This is the swinging half of a folding arm joint on a ten-litre spraying drone. It carries the arm's outer tube. Measure x outward along the arm from the aircraft's centre, y sideways and z up.

- Turns on a vertical bush, 7.9 mm outside, at x 325, y 26, between lug faces at z ±19.5.
- The fixed half shell fills y < 0 from x 337 to 381. The two halves close into one barrel for a hand-turned lock sleeve: 42 mm thread, 6 mm lead, 1.4 mm deep.
- The sleeve's shoulder seats at x 392. Beyond that it passes over a diameter of 36 mm at most.
- Holds a tube of 30 mm outside and 27 mm bore, which starts at x 385.
- Leads of 9 and 2.5 mm and a 6 mm hose pass through and bend as the arm folds by 111 degrees. They must meet no edge.
- Rotor lift of 108 N acts at x 702.
- Wetted by pesticide. 3,000 a year.

The tube brings 108 N x 0.29 m = 31 N m to the middle of its socket. I make the socket 55 mm long, which turns that into forces of roughly 0.9 kN, about 1 MPa on the plastic on average. The tube is bonded in and backed by a 3 mm pin through the wall above and below. A stock pin 5 mm long would reach 0.9 mm into the tube's bore, among the leads, so each must be ground to 4 mm and its tip rounded before it goes in.

A half thread, a knuckle and a socket in one piece call for moulding, and glass-filled nylon has the stiffness. The mould parts on the tube's mid-plane, so the outside thread draws without unscrewing. Slides form the socket and the leads' way. The bush hole and socket are then drilled in one jig, because their alignment sets where the rotor stands.

The knuckle is 38.7 mm high, which leaves at least 0.15 mm at each lug. For the leads, the 33 mm bore runs on through the web and flares at a 27 mm radius into the knuckle. The way into the tube is countersunk. As drawn, this doesn't yet keep the leads off every edge. About 9 mm above and below the middle, where the hose and the thin lead run, the flare meets the flat side of the web that faces the leads in a corner of some 26 degrees at x 332.5, and the countersink ends in one of 45 degrees at x 383. The point of the socket's drill leaves a third, of 59 degrees, at x 384, just before the tube. Before the part is made, the first must be rounded to 5 mm and the second to 2 mm, the third must be broken by 0.2 mm, and the cut tube's inner edge must be broken by 0.5 mm.

The part in build123d (millimetres):

```python
"""Hinge head."""

import functools
import math
from build123d import *

DRAFT = 0.6  # mouldings
PIVOT_X = 325
PIVOT_Y = 26
ROOT_END = 337
LUG_GAP = 19.5
KNUCKLE_D = 15
BUSH_D = 8
KNUCKLE_PLAY = 0.15
HINGE_BORE, TONGUE_END, THREAD_END, HEAD_END, HEAD_D = 33, 381, 392, 440, 36
THREAD_D = 42
THREAD_DEPTH = 1.4
THREAD_LEAD = 6
THREAD_CREST = 2.2
SLEEVE_START = 387
SHELL_BEVEL = 1
TUBE_D = 30
TUBE_WALL = 1.5
TUBE_START = 385
TROUGH_RADIUS, TUBE_MOUTH = 27, 31  # the leads run from the knuckle through a rounded trough and a countersunk mouth into the tube
TUBE_SOCKET_CORE, TUBE_SOCKET_D = 29.6, 30.162  # drilled true, 1 3/16 inch
HEAD_DOWEL_D = 3
HEAD_DOWEL_SINK = 6.2
HEAD_DOWEL_X = 399
X = Vector(1, 0, 0)
Z = Vector(0, 0, 1)
CUT = Mode.SUBTRACT
SIDES = (1, -1)


def sin(degrees):
    return math.sin(math.radians(degrees))


def cos(degrees):
    return math.cos(math.radians(degrees))


def tan(degrees):
    return math.tan(math.radians(degrees))


def turn(point, degrees):
    """A point in plan, turned about the origin."""
    return point[0] * cos(degrees) - point[1] * sin(degrees), point[0] * sin(degrees) + point[1] * cos(degrees)


def peg(at, way, d, length, draft=0.0):
    """A round boss or hole that starts at diameter d and narrows along its way."""
    plane = Plane(origin=at, z_dir=way)
    return Solid.make_cone(d / 2, d / 2 - length * tan(draft), length, plane) if draft else Solid.make_cylinder(d / 2, length, plane)


def block(x0, x1, y0, y1, z0, z1):
    """A box between the given faces."""
    return Solid.make_box(abs(x1 - x0), abs(y1 - y0), abs(z1 - z0), Plane((min(x0, x1), min(y0, y1), min(z0, z1))))


def outline(points, radius=0.0):
    """A polygon in plan with its corners rounded."""
    area = sum(a[0] * b[1] - a[1] * b[0] for a, b in zip(points, points[1:] + points[:1]))
    face = Face(Wire.make_polygon([(*p, 0) for p in (points if area > 0 else points[::-1])]))
    return face.fillet_2d(radius, face.vertices()) if radius else face


def inset(points, by):
    """The corners of an anticlockwise polygon whose sides are moved inward."""
    out = []
    for a, b, c in zip(points[-1:] + points[:-1], points, points[1:] + points[:1]):
        m, n = ((Vector(*q) - Vector(*p)).normalized().cross(-Z) for p, q in ((a, b), (b, c)))
        out.append(tuple(Vector(*b) + (m + n) * (by / (1 + m.dot(n))))[:2])
    return out


def prism(points, z0, z1, draft=0.0, radius=0.0):
    """An anticlockwise polygon drawn from z0 to z1, narrowing by its draft."""
    if not draft:
        return Solid.extrude(Pos(0, 0, z0) * outline(points, radius), Z * (z1 - z0))
    foot, top = [(*p, z0) for p in points], [(*p, z1) for p in inset(points, abs(z1 - z0) * tan(draft))]
    walls = [[foot[k - 1], foot[k], top[k], top[k - 1]] for k in range(len(points))]
    solid = Solid(Shell([Face(Wire.make_polygon(corners)) for corners in (foot, top, *walls)]))
    return solid.fillet(radius, [e for e in solid.edges() if abs((e @ 1).Z - (e @ 0).Z) > 0.01]) if radius else solid


def lathe(profile):
    """The solid of a profile of (radius, z) about Z."""
    return Solid.revolve(Face(Wire.make_polygon([(r, 0, z) for r, z in profile])), 360, Axis.Z)


def drilled(d, depth):
    """A blind hole up Z, with the drill's point."""
    return lathe([(0, 0), (d / 2, 0), (d / 2, depth), (0, depth + d / 2 * tan(31))])


def seat(at, way=Z):
    """The place of a shape drawn up Z, turned to point that way."""
    return Plane(origin=at, z_dir=way).location


def along_x(shape):
    """A shape drawn along Z, laid along the arm."""
    return Plane.YZ.location * shape


def thread_turns(section, first, count):
    """Turns of a right-hand helical groove about Z; its section is in (radius, z) about z = first."""
    face = Face(Wire.make_polygon([(r, 0, z) for r, z in section]))
    one = Solid.sweep(face, Wire([Edge.make_helix(THREAD_LEAD, THREAD_LEAD, THREAD_D / 2)]), is_frenet=True)
    return [Pos(0, 0, first + k * THREAD_LEAD) * one for k in range(count)]


@functools.cache
def hinge_barrel():
    """The threaded barrel that the two halves of the hinge form between them."""
    r, root = THREAD_D / 2, THREAD_D / 2 - THREAD_DEPTH
    half = (THREAD_LEAD - THREAD_CREST) / 2
    groove = [(root, THREAD_DEPTH * tan(30) - half), (r + 0.5, -half - 0.5 * tan(30)), (r + 0.5, half + 0.5 * tan(30)), (root, half - THREAD_DEPTH * tan(30))]
    with BuildPart() as barrel:
        add(Rot(0, 0, 45) * lathe([(0, ROOT_END), (r, ROOT_END), (r, THREAD_END - 0.4), (HEAD_D / 2 + 0.5, THREAD_END), (0, THREAD_END)]))
        for one in thread_turns(groove, SLEEVE_START - 7 * THREAD_LEAD, 9):
            add(one, mode=CUT)
    return along_x(barrel.part)


def shell_room():
    """Inside the half shells; their edges are bevelled, and push the leads inward as they close."""
    bevel = [turn((SHELL_BEVEL, 0), a) for a in (0, 90, 180, 270)]
    edges = [along_x(prism([(y, z + s * HINGE_BORE / 2) for y, z in bevel], ROOT_END, TONGUE_END)) for s in SIDES]
    return peg((ROOT_END, 0, 0), X, HINGE_BORE, TONGUE_END - ROOT_END).fuse(*edges)


def lead_trough():
    """The shells' bore, carried on through the knuckle's web and flared to run smoothly into the knuckle at mid-height."""
    r, reach = HINGE_BORE / 2, TROUGH_RADIUS - KNUCKLE_D / 2
    throat = PIVOT_X + math.sqrt(reach**2 - (r + TROUGH_RADIUS - PIVOT_Y) ** 2)
    mouth = (throat - TROUGH_RADIUS * sin(40), r + TROUGH_RADIUS * (1 - cos(40)))
    with BuildPart() as trough:
        with BuildSketch():
            with BuildLine():
                RadiusArc((throat, r), mouth, TROUGH_RADIUS)
                Polyline(mouth, (mouth[0], 0), (ROOT_END, 0), (ROOT_END, r), (throat, r))
            make_face()
        revolve(axis=Axis.X)
    return trough.part


def head_moulding():
    knuckle = LUG_GAP - KNUCKLE_PLAY
    web = [(PIVOT_X - 3, PIVOT_Y - 6.5), (ROOT_END + 0.3, 11), (348, 11), (348, 19), (PIVOT_X + 5, PIVOT_Y + 5.4)]
    pockets = [[(328.8, 19.4), (335.4, 14.6), (335.4, 25.6), (332.5, 27.6), (331.9, 22.8)], [(337, 13), (346.2, 13), (346.2, 18.2), (337, 24.4)]]
    shell = peg((PIVOT_X, 0, 0), X, THREAD_D - 2, TONGUE_END - PIVOT_X)
    with BuildPart() as head:
        add(hinge_barrel())
        add([block(ROOT_END - 1, TONGUE_END, -30, 0, -30, 30), block(ROOT_END - 1, ROOT_END + 0.3, -30, 30, -30, 30)], mode=CUT)
        add(along_x(lathe([(0, THREAD_END), (HEAD_D / 2, THREAD_END), (HEAD_D / 2, HEAD_END - 1), (HEAD_D / 2 - 1, HEAD_END), (0, HEAD_END)])))
        add([prism(web, 0, s * 13, 1) for s in SIDES])
        add(lead_trough(), mode=CUT)
        add([peg((PIVOT_X, PIVOT_Y, 0), Z * s, KNUCKLE_D, knuckle, DRAFT) for s in SIDES])
        add([prism(pocket, s * 22, s * 1.4, 1.5) - shell for pocket in pockets for s in SIDES], mode=CUT)
        add(shell_room(), mode=CUT)
        add(tube_socket(), mode=CUT)
        add([peg((PIVOT_X, PIVOT_Y, 0), Z * s, BUSH_D - 0.7, knuckle, -DRAFT) for s in SIDES], mode=CUT)
    return head.part


def tube_socket():
    """As moulded, with a lead-in at its mouth; it is drilled out, and the outer tube is bonded and pinned in it."""
    r, way = TUBE_SOCKET_CORE / 2, TUBE_D / 2 - TUBE_WALL
    floor = r - (HEAD_END - TUBE_START) * tan(0.5)
    return along_x(lathe([(0, TONGUE_END), (way, TONGUE_END), (way, TUBE_START), (floor, TUBE_START), (r, HEAD_END - 1), (r + 1, HEAD_END), (0, HEAD_END)]))


with BuildPart() as head:
    add(head_moulding())
    add(peg((PIVOT_X, PIVOT_Y, -30), Z, BUSH_D, 60), mode=CUT)
    add(seat((HEAD_END, 0, 0), -X) * drilled(TUBE_SOCKET_D, HEAD_END - TUBE_START), mode=CUT)
    add(peg((TONGUE_END, 0, 0), X, TUBE_MOUTH, 3, 45), mode=CUT)
    add(peg((HEAD_DOWEL_X, 0, -30), Z, HEAD_DOWEL_D, 60), mode=CUT)
    add([peg((HEAD_DOWEL_X, 0, s * HEAD_D / 2), -Z * s, HEAD_DOWEL_SINK, 2, 45) for s in SIDES], mode=CUT)

result = head.part
```
